This part carries one end of a 28 kg transformer on a cabinet floor and is the lower jaw that clamps its core. Datum: floor level, mid-width, y outward from the transformer's centre.

- Core end: a stack 144 mm wide, y = 59 to 95, underside at z = 40.
- Two M6 studs at x = ±54, y = 77, in 8 mm insulating tubes that must stand on your top face. Their nuts go underneath.
- Floor bolts: M8 at x = ±83, y = 80.
- A sheet housing comes down to z = 37, with its inner face at y = 96. Your part must reach it over some 50 mm at mid-width.
- A tie strap ends at y = 59.5, x = ±8, z = 8.5 to 11.5, and must meet your part.
- Coils and their bobbins fill the space up to y = 58.5.

Load: 410 N sideways along y and 600 N downward together. Room: x = ±120, y up to 115. We need 3,000 a year.

The load has to get from a jaw at z = 40 to the floor with open room for nuts below, so the part is a channel: sole, web and jaw. It is 3 mm S235, laser cut and folded with 3 mm inside radii.

The web stands at y = 59.5 to 62.5, where it meets the strap and clears the coils. It tapers from 208 mm at the sole, wide enough for the floor bolts, to 140 mm at the jaw. If all the bending fell on the narrow top (140 × 3² / 6 = 210 mm³), the sideways load would give 410 × 37 / 210 = 72 MPa and the vertical one 600 × 16 / 210 = 46 MPa. Yield is 235 MPa.

The stud holes are 7 mm: they pass an M6 stud but stop the 8 mm tube. A 50 mm tongue runs out to y = 96 to meet the housing. Slots of 9 × 16 mm take up error in the floor holes along y.

The model, in build123d:

```python
"""Foot. A channel: sole, tapered web, and the lower jaw of the core clamp.

The origin is the brief's datum, but outward is -y here: the brief's y = 77 is y = -77.
"""

from build123d import *

THIN = 2
THIN_R = 1
THICK = 3
THICK_R = 3
LIMB = 36
WINDOW_W = 72
WINDOW_L = 118
CORE_Z = 40
CORE_L = WINDOW_L + 2 * LIMB
LIMB_X, YOKE_Y = (WINDOW_W + LIMB) / 2, (WINDOW_L + LIMB) / 2
HOUSING_D = 38.5
HOUSING_Y = CORE_L / 2 + THIN_R + THIN
WEB_Y = HOUSING_Y - HOUSING_D
FOOT_W, FOOT_Y, FOOT_R = 208, 101, 4
MOUNT_X, MOUNT_Y, MOUNT_SLOT = 83, 80, (16, 9)  # M8 bolts, ISO 273 medium
JAW_W, JAW_Y, JAW_HOLE = 140, 93, 7
TONGUE_W, TONGUE_Y = 50, HOUSING_Y - THIN  # the jaw's tongue is welded to the housing, far from coils and stud tubes
STUD_HOLES = [(x, -YOKE_Y) for x in (-LIMB_X, LIMB_X)]


def bent(plane, middle_line, t, r):
    """The section of a bent sheet."""
    with BuildSketch(plane) as section:
        with BuildLine():
            FilletPolyline(middle_line, radius=r + t / 2)
        trace(line_width=t)
    return section.sketch


y, z, bend = -WEB_Y - THICK / 2, CORE_Z - THICK / 2, THICK + THICK_R
with BuildPart() as foot:
    channel = [(-FOOT_Y, THICK / 2), (y, THICK / 2), (y, z), (-JAW_Y, z)]
    extrude(bent(Plane.YZ, channel, THICK, THICK_R), FOOT_W / 2, both=True)
    with BuildSketch(Plane.XZ):
        Polygon((0, 0), (FOOT_W / 2, 0), (FOOT_W / 2, bend), (JAW_W / 2, CORE_Z - bend),
                (JAW_W / 2, CORE_Z), (0, CORE_Z), align=None)
        mirror(about=Plane.YZ)
    extrude(amount=FOOT_Y, mode=Mode.INTERSECT)
    fillet(foot.edges().filter_by(Axis.Z).group_by(Axis.Y)[0], FOOT_R)
    with Locations((0, -JAW_Y, z)):
        Box(TONGUE_W, 2 * (TONGUE_Y - JAW_Y), THICK)
    with BuildSketch():
        with Locations((-MOUNT_X, -MOUNT_Y), (MOUNT_X, -MOUNT_Y)):
            SlotOverall(*MOUNT_SLOT, rotation=90)
    extrude(amount=THICK, mode=Mode.SUBTRACT)
    with Locations(Plane.XY.offset(CORE_Z)), Locations(STUD_HOLES):
        Hole(JAW_HOLE / 2, THICK)

result = foot.part
```
